Two places in a robot's wrist need a 3 mm space kept between clamped parts, and one part should serve both.

First place: on a fixed 12 mm axle, between the inner rings of two sealed 6001 bearings. Their inner rings end at about 17 mm across, where the seals begin, and their outer rings turn.

Second place: on the 12 mm end of a shaft, between a shim behind a bevel gear and the inner ring of a 6902 bearing. That ring has a 15 mm bore, with a chamfer that takes 0.3 to 0.6 mm off its face.

In both, an M5 end screw clamps the stack with up to 8 kN. The length sets where the bevel gear meshes, and a crooked face would tilt the bearings. 3,000 a year, running in grease.

The larger bearing decides the outside. Its ring may only start at 16.2, beyond the widest chamfer, while the sealed bearings allow no more than about 17 before the collar rubs a seal. So it is 17 across, which leaves a contact at least 0.4 wide on the 6902.

That is 21 mm² at the least, and 8 kN puts about 380 MPa on it. Cold-drawn C45, which yields at 410 or more in this size, just bears this; normalised C45, at about 305, and soft mild steel would yield.

The bore is 12.1, a free slide on both 12 mm seats. The collar only spaces and has nothing to centre.

It is turned and parted from cold-drawn bar, tumbled, and then both faces are ground to 3.0. Parting alone leaves neither the length nor the parallel faces that the gear and the bearings need.

CAD program (CadQuery, mm):

```python
"""Bearing collar."""

import cadquery as cq

BEARING = {"6001": (12, 28, 8), "6902": (15, 28, 7), "6805": (25, 37, 7), "6808": (40, 52, 7), "6206": (30, 62, 16), "6010": (50, 80, 16), "6819": (95, 120, 13)}
COLLAR_D, COLLAR_T = 17, 3  # outside and length; spaces the 6001s' inner rings, and lies between the bevel gear's shim and the 6902

result = (
    cq.Workplane("XY")
    .circle(COLLAR_D / 2)
    .circle((BEARING["6001"][0] + 0.1) / 2)
    .extrude(COLLAR_T)
)
```
